Please design the arm that carries the moving contact in each pole of a 40 A circuit breaker. It tilts on a 3 mm pin in a carrier slot 3.4 mm wide. All positions are from that pin:

- The contact pad, 7 mm long, is centred 34 mm ahead, with its back 3.5 mm toward the panel.
- A ledge supports the arm at that same level, from 4.5 mm ahead.
- A spring pushes the tail forward, 12 mm behind the pin, with 21 N when closed.
- A short circuit throws the closed arm on to 23° from its rest on the ledge and raises the push to 43 N. The tail must then land on a slope beyond the spring's pocket, which ends 16.2 mm back.
- A 10 mm² braid joins the tail opposite the spring.
- Arc plates leave a throat 7 mm wide, up to 38.8 mm ahead.

Keep the current density below 2 A/mm². The air is at 40 °C and life is 10,000 operations. Yearly need: 300,000.

The arm is a flat blank of ETP copper, 3 mm thick, that stands on edge in its slot with 0.2 mm free on each side. It is pierced and blanked, then silver plated. At 7 mm high it carries 40/(3 × 7) = 1.9 A/mm². The 3.1 mm pivot hole would cut into that section, so both edges swell around it and leave about 7.1 mm of copper.

The levers set the contact force: 21 × 12/34 = 7.4 N. Brazing the pad softens the copper, but the load is small. Even the thrown arm's 43 × 12 = 516 N mm would stress a plain 3 × 7 mm section by only 21 N/mm².

The front end stops at 38 mm, which covers the pad and stays short of the narrowing throat. The tail runs back 23 mm, past the spring's pocket, so that it reaches the slope. The rear edge is straight where it meets the ledge and the pad.

The part in CadQuery (millimetres):

```python
"""Moving arm."""

import cadquery as cq

CONTACT_X = 111
ARM_T = 3
ARM_H = 7
ARM_TAIL = 23
BAR_AT = (61, 28)
CRANK = 16
PLAY = 0.1
NECK_D = 3
LEDGE_X = 4.5
ARM_REACH = CONTACT_X - BAR_AT[0] - CRANK

# (x, z) or (x, z, radius) corners of the side view
ARM = [(-ARM_TAIL, -ARM_H / 2, 1.5), (-6, -ARM_H / 2, 2), (0, -ARM_H / 2 - 1.3, 6), (LEDGE_X - 0.4, -ARM_H / 2, 2), (ARM_REACH + 4, -ARM_H / 2),
       (ARM_REACH + 4, 0, 2), (ARM_REACH + 1, ARM_H / 2, 2), (0, ARM_H / 2 + 2.2, 6), (-12, ARM_H / 2, 2), (-ARM_TAIL, ARM_H / 2, 2)]

blank = (
    cq.Workplane("XZ", origin=(0, ARM_T / 2, 0))
    .polyline([c[:2] for c in ARM])
    .close()
    .pushPoints([(0, 0)])
    .circle((NECK_D + PLAY) / 2)
    .extrude(ARM_T)
)

for x, z, radius in [c for c in ARM if len(c) == 3]:
    blank = blank.edges("|Y").edges(cq.selectors.NearestToPointSelector((x, 0, z))).fillet(radius)

result = blank
```
